Design the flexible gear of a flat strain wave reducer whose motor shaft enters from behind. It is held at its outer edge and carries 3.8 N m, and 23 N m for moments, while it is bent twice per input turn, without end. Heights run from its seat on the fixed ring. The mouth stands at +11.5 mm, with a rigid gear of 102 teeth, module 0.35, round the first 4 mm below it. A 34 mm bearing, centred 2.3 mm below the mouth, pushes the wall out by 0.27 mm. The fixed ring has a 55 mm bore, 2.35 mm deep, with a 1 mm O-ring to be squeezed to 0.75 mm, and twelve M2.5 bolts evenly spaced on a 60 mm circle, plus four M2.5 screws on the same circle, a quarter turn apart and each midway between two bolts. A turning ring, 36.4 mm inside and 50.4 mm outside, comes down to -0.2 mm. The motor plate bolts on behind and centres on a 65 mm rim. 2,000 a year.

Held at the outside and open in the middle, the gear takes the shape of a hat: toothed sleeve, thin diaphragm, stiff brim. It has 100 teeth, two fewer than its mate.

The diaphragm passes 0.9 mm under the turning ring and lies 1.2 mm in front of the motor face, so it touches neither. It is 0.12 mm thick between the 41 and 47 mm circles and thicker toward tube and brim. Shear peaks at 23,000 / (2π x 20.5² x 0.12) = 73 MPa. Bending at the tooth roots is harder, an estimated 270 MPa against about 330 that the steel endures, so the part is peened.

The brim is 2.5 mm thick, with a 54.99 mm lip 1.6 mm long. Past the 0.3 mm chamfers on lip and bore, it is guided for 0.75 mm before it meets the O-ring. The brim is too thin to sink the heads of the four screws. They stand 2.5 mm out behind it and would hold a flat motor plate off the brim by as much, so the plate's designer is asked for a pocket over each, 5 mm wide and 3 mm deep. That leaves 0.25 mm round the 4.5 mm heads and 0.5 mm behind them. The material is tempered 42CrMo4. The brim stops a long broach, so the teeth are cut on a thick blank by a series of short ring broaches, and the 0.2 mm tube is thinned afterwards on a mandrel.

The model, in build123d:

```python
"""Hat flexspline. z = 0 lies 10.5 in front of the brim's seat on the fixed ring, +Z toward the mouth. The lip in front of the brim is 0.75 into its bore before it meets the O-ring, which it then presses."""

import math
from collections import namedtuple
from build123d import *

EDGE = 0.3  # lead-in on bores, spigots and outer edges
BREAK = 0.2  # on small edges
NICK = 0.1  # on the ends of thin walls
PILOT_PLAY = 0.01  # off the diameter of each spigot; spigots and their bores are ground
Gear = namedtuple("Gear", "module teeth pitch_d wave flank_angle thinning")
HAT_GEAR = Gear(0.35, 100, 35.1, 0.27, 8, 0.0055)
MORE_TEETH = 2
ADDENDUM, SPLINE_ADDENDUM, DEDENDUM = 0.5, 0.45, 0.7
TIP_ARC, ROOT_ARC, ROOT_FILLET = 0.8, 1.6, 0.5
TOOTH_WIDTH = 4
FLEX_BORE = 34
FLEX_WALL = 0.2
FLEX_BEND = 0.8  # inner radius between tube and diaphragm
RIM_RUN_OUT = 1  # from the toothed rim down to the tube
HAT_D = 65  # the brim's rim centres the motor adapter
HAT_SEAM = -10.5
HAT_BACK = -13
HAT_BOLT_CIRCLE, HAT_BOLTS, HAT_BOLT_HOLE = 60, 12, 2.9  # for M2.5, ISO 273 medium
BRIM_SCREWS, BRIM_SCREW_ANGLE = 4, 60
HAT_SEAL_D = 55
HAT_MOUTH = 1
BRIM_BORE, LIP_END = 53, -8.9  # the brim's lip centres it in the outer ring
DIAPHRAGM_BACK, BRIM_FILLET = -11.8, 0.6
HAT_DIAPHRAGM, HAT_THIN_DS, BRIM_ROOT = 0.12, (41, 47), 0.14  # thinnest between these circles, thicker toward tube and brim


def polar(radius, degrees):
    return radius * math.cos(math.radians(degrees)), radius * math.sin(math.radians(degrees))


def circle_of(diameter, count, start=0):
    return [polar(diameter / 2, start + 360 * k / count) for k in range(count)]


def between(count):
    """The start angle of a hole circle that has +X midway between two holes."""
    return 180 / count


HAT_BOLTS_AT = circle_of(HAT_BOLT_CIRCLE, HAT_BOLTS, between(HAT_BOLTS))
BRIM_SCREWS_AT = circle_of(HAT_BOLT_CIRCLE, BRIM_SCREWS, BRIM_SCREW_ANGLE)


def broken(corners):
    """Corners (r, z) with their edges broken: a third number chamfers a square corner, or rounds it if negative.
    Gives (point, centre), where centre is that of the arc that ends in the point, or None after a straight line."""
    path = []
    for before, (r, z, *size), after in zip(corners[-1:] + corners[:-1], corners, corners[1:] + corners[:1]):
        here = Vector(r, z)
        if size:
            start, end = (here + (Vector(*other[:2]) - here).normalized() * abs(size[0]) for other in (before, after))
            path += [(start, None), (end, start + end - here if size[0] < 0 else None)]
        else:
            path.append((here, None))
    return path


def half_section(corners, plane=Plane.XZ):
    """A sketch through the corners, to be revolved."""
    path = broken(corners)
    with BuildSketch() as section:
        with BuildLine():
            for (start, _), (end, centre) in zip(path[-1:] + path[:-1], path):
                if centre is None:
                    Line(start, end)
                else:
                    ThreePointArc(start, centre + (start + end - 2 * centre) / math.sqrt(2), end)
        make_face()
    return plane * section.sketch


def face_at(z, up=1):
    return Location((0, 0, z), (0, 0, 0) if up > 0 else (0, 180, 0))


def spots(places, z, up=1):
    return [Pos(x, y) * face_at(z, up) for x, y in places]


def tip_d(gear):
    return gear.pitch_d + 2 * ADDENDUM * gear.module


def tooth_count(gear, inner):
    return gear.teeth + MORE_TEETH * inner


def gap_flank(gear, inner, steps=2):
    """One side of a tooth gap, along root fillet, root arc and tip arc, as (radius, degrees from the gap's middle), in so many steps an arc.
    inner: of the circular spline, whose teeth point inward; else of the flexspline."""
    pitch_r, outward = gear.pitch_d / 2 + gear.module * inner, -1 if inner else 1
    half_gap = math.pi * pitch_r / tooth_count(gear, inner) / 2 + gear.thinning / 2 * inner
    on_pitch = Vector(polar(1, -gear.flank_angle))  # x across the gap, y toward the tips
    root_end = math.degrees(math.asin((ROOT_FILLET - DEDENDUM + ROOT_ARC * on_pitch.Y) / (ROOT_ARC - ROOT_FILLET)))
    tip_end = math.degrees(math.asin(on_pitch.Y - (SPLINE_ADDENDUM if inner else ADDENDUM) / TIP_ARC))
    fillet_centre = Vector(polar(ROOT_ARC - ROOT_FILLET, root_end)) - on_pitch * ROOT_ARC
    arcs = [(fillet_centre, ROOT_FILLET, -90, root_end), (-on_pitch * ROOT_ARC, ROOT_ARC, root_end, -gear.flank_angle),
            (on_pitch * TIP_ARC, -TIP_ARC, -gear.flank_angle, tip_end)]
    flank = [fillet_centre - Vector(0, ROOT_FILLET)]
    for centre, radius, start, end in arcs:
        flank += [centre + Vector(polar(radius, start + (end - start) * (k + 1) / steps)) for k in range(steps)]
    return [(pitch_r + outward * p.Y * gear.module, math.degrees((half_gap + p.X * gear.module) / pitch_r)) for p in flank]


def gap_start(gear, inner):
    """The flexspline has a tooth on +X, the circular spline a gap."""
    return 0 if inner else between(gear.teeth)


def tooth_gaps(gear, inner, mouth):
    """All gaps, straight from end to end, each open a little way past the tips."""
    flank = gap_flank(gear, inner)
    opening = (flank[-1][0] + (-1 if inner else 1) * gear.module, flank[-1][1])
    with BuildPart(mode=Mode.PRIVATE) as room:
        with BuildSketch(Plane.XY.offset(mouth)):
            with BuildLine():
                left, right = ([polar(r, side * angle) for r, angle in [*flank, opening]] for side in (1, -1))
                for points in (left, right):
                    for k in (0, 2, 4):
                        ThreePointArc(*points[k:k + 3])
                Polyline(left[-2], left[-1], right[-1], right[-2])
                Line(left[0], right[0])
            make_face()
        extrude(amount=TOOTH_WIDTH + RIM_RUN_OUT * (not inner), dir=(0, 0, -1))
    return [place * room.part for place in PolarLocations(0, tooth_count(gear, inner), gap_start(gear, inner)).local_locations]


def toothed_rim(gear, mouth):
    """Corners of a flexspline's outside, from the mouth down to the tube."""
    tip, end = tip_d(gear) / 2, mouth - TOOTH_WIDTH
    return [(tip, mouth, NICK), (tip, end), (FLEX_BORE / 2 + FLEX_WALL, end - RIM_RUN_OUT)]


def hat_diaphragm():
    """Corners of its front, from the tube out to the brim's lip."""
    tube, thick, root = FLEX_BORE / 2 + FLEX_WALL, DIAPHRAGM_BACK + FLEX_WALL, DIAPHRAGM_BACK + BRIM_ROOT
    return [(tube, thick, -FLEX_BEND), (tube + FLEX_BEND + BREAK, thick), *((d / 2, DIAPHRAGM_BACK + HAT_DIAPHRAGM) for d in HAT_THIN_DS),
            (BRIM_BORE / 2 - BRIM_FILLET - NICK, root), (BRIM_BORE / 2, root, -BRIM_FILLET)]


bore, lip = FLEX_BORE / 2, (HAT_SEAL_D - PILOT_PLAY) / 2
with BuildPart() as flexspline:
    revolve(half_section([
        (bore, HAT_MOUTH, NICK), *toothed_rim(HAT_GEAR, HAT_MOUTH), *hat_diaphragm(), (BRIM_BORE / 2, LIP_END),
        (lip, LIP_END, EDGE), (lip, HAT_SEAM), (HAT_D / 2, HAT_SEAM, BREAK), (HAT_D / 2, HAT_BACK, EDGE),
        (BRIM_BORE / 2, HAT_BACK, EDGE), (BRIM_BORE / 2, DIAPHRAGM_BACK, -BRIM_FILLET),
        (bore, DIAPHRAGM_BACK, -FLEX_BEND - FLEX_WALL)]), Axis.Z)
    with Locations(spots(HAT_BOLTS_AT + BRIM_SCREWS_AT, HAT_SEAM)):
        Hole(HAT_BOLT_HOLE / 2)
    add(tooth_gaps(HAT_GEAR, False, HAT_MOUTH), mode=Mode.SUBTRACT)

result = flexspline.part
```
